A survey submarine steers with two moving flaps, one above and one below its tail cone, so two are needed a year. From the point where the hinge line leaves the 17° cone, a 20 mm stock reaches 220 mm outward with 6 mm cross holes at 130 and 190 mm for spring pins 30 mm long, and a fixed fin stands ahead with its tip at 415 mm, 40 mm thick at the root; the fin's flat back lies 22 mm ahead of the hinge at the root and 16 mm at the tip. The flap swings 20° each way in sea water at up to 2 m/s, and if it jams the stock can put 39 N m into it.

Water loads are light, so the jam decides. Two 6 mm pins share 39 N m at about 12.5 mm from the axis, or 780 N at each end of a pin. With 5 mm of pin in each wall that is 26 MPa. Solid PVC takes this, doesn't corrode and mills easily from plate, on both sides.

The nose is round about the hinge, with a 19 mm radius at the root. The gap to the fin so stays the same at every angle: 3 mm at the root and 2 mm at the tip.

The chord behind the hinge falls from 130 mm to 95 mm, and the whole section shrinks with it to match the fin. Straight lines join root and tip. The root edge is cut at 17° with a 4 mm gap over the cone.

The stock's hole is 20.1 mm and stops at 225 mm, where 6 mm of wall is left beside it.

The part in build123d (millimetres):

```python
"""Rudder flap."""

import math
from collections import namedtuple
from build123d import *

TAIL_SLOPE = 17  # of the tail cone, in degrees
FIT = 0.1  # on the diameter of the stock's hole
FIN_SPAN, FIN_TAPER = 415, 0.73  # from the hull at the hinge; tip chord over root chord
FIN_T = 40
FLAP_CHORD, FLAP_NOSE_R, FLAP_EDGE, FLAP_GAP = 130, 19, 3, 4
STOCK_D, STOCK_DEPTH, FLAP_PINS, PIN_D = 20, 220, (130, 190), 6
THREADS = {3: (3.4, 0.5, 5.5, 2.5), 4: (4.5, 0.7, 7, 3), 5: (5.5, 0.8, 8.5, 4), 6: (6.6, 1, 10, 5), 8: (9, 1.25, 13, 6),
           10: (11, 1.5, 16, 8), 12: (13.5, 1.75, 18, 10), 16: (17.5, 2, 24, 14), 20: (22, 1.5, 30, 17)}
SINK, POINT = 2.24, 0.3  # head of ISO 10642 over its thread; length of a drill's point over its diameter
FLIP = Rot(180, 0, 0)
Bore = namedtuple("Bore", "at d depth kind", defaults=("plain",))  # kind: plain, blind, ream, blind ream, sink, tap or blind tap


def sind(angle):
    return math.sin(math.radians(angle))


def cosd(angle):
    return math.cos(math.radians(angle))


def tand(angle):
    return math.tan(math.radians(angle))


def polar(radius, angle):
    return radius * cosd(angle), radius * sind(angle)


def radial(radius, angle, z):
    """A place on a cylinder about Z that looks outward."""
    return Rot(0, 0, angle) * Pos(radius, 0, z) * Rot(0, 90, 0)


def clearance(d):
    return THREADS[d][0]


def chain(points):
    """Lines through the points; a third number makes the way to that point an arc, anticlockwise if positive."""
    for a, b in zip(points, points[1:]):
        RadiusArc(a[:2], b[:2], -b[2]) if len(b) > 2 else Line(a[:2], b[:2])


def outline(points):
    with BuildSketch() as sketch:
        with BuildLine():
            chain([*points, points[0]])
        make_face()
    return sketch.sketch


def turn(profile):
    revolve(Plane.XZ * outline(profile), Axis.Z)


def hole_shape(d, depth, kind):
    """A blind thread has three pitches of core hole under it."""
    r = d / 2
    if kind == "sink":
        wall = [(clearance(d) / 2, -depth), (clearance(d) / 2, clearance(d) / 2 - SINK * r), (SINK * r + 1, 1)]
    elif kind in ("blind", "blind ream"):
        wall = [(0, -depth - POINT * d), (r, -depth), (r, 1)]
    elif kind == "blind tap":
        pitch = THREADS[d][1]
        wall = [(r - pitch / 2, -depth - 3 * pitch), (r - pitch / 2, -depth), (r, -depth), (r, 1)]
    else:
        wall = [(r, -depth), (r, 1)]
    with BuildPart() as hole:
        turn([(0, wall[0][1])] * (wall[0][0] > 0) + [*wall, (0, 1)])
    return hole.part


def drill(bores):
    """Holes along -Z of their places."""
    for size in dict.fromkeys(b[1:] for b in bores):
        shape = hole_shape(*size)
        with Locations(*[b.at for b in bores if b[1:] == size]):
            add(shape, rotation=(0, 0, 37), mode=Mode.SUBTRACT)


ROOT_REACH = FLAP_CHORD * tand(TAIL_SLOPE) + 10


def fin_scale(z):
    return 1 - (1 - FIN_TAPER) * z / FIN_SPAN


def flap_flank():
    """Angle from +X at which the straight flank leaves the flap's round nose."""
    return math.degrees(math.atan2(FLAP_CHORD, FLAP_EDGE / 2) - math.acos(FLAP_NOSE_R / math.hypot(FLAP_CHORD, FLAP_EDGE / 2)))


def flap_section(scale):
    r, (x, y) = FLAP_NOSE_R * scale, polar(FLAP_NOSE_R * scale, flap_flank())
    return outline([(0, -r, r), (x, y, r), (FLAP_EDGE / 2 * scale, FLAP_CHORD * scale), (-FLAP_EDGE / 2 * scale, FLAP_CHORD * scale), (-x, y)])


def tapered(section, gap):
    """A surface from the tail cone to the tip."""
    loft([Plane.XY.offset(z) * section(fin_scale(z)) for z in (-ROOT_REACH, FIN_SPAN)], ruled=True)
    split(bisect_by=Plane(Pos(0, 0, gap) * Rot(-TAIL_SLOPE, 0, 0)))


def root_hole(y, d, top, gap):
    start = gap - (y + d / 2) * tand(TAIL_SLOPE)
    return Bore(Pos(0, y, start) * FLIP, d, top - start, "blind")


def cross_hole(y, z, width, d=PIN_D):
    return Bore(Pos(0, y) * radial(width / 2, 0, z), d, width)


FLAP_HOLES = [root_hole(0, STOCK_D + FIT, STOCK_DEPTH + 5, FLAP_GAP), *(cross_hole(0, z, FIN_T) for z in FLAP_PINS)]

with BuildPart() as flap:
    tapered(flap_section, FLAP_GAP)
    drill(FLAP_HOLES)

result = flap.part
```
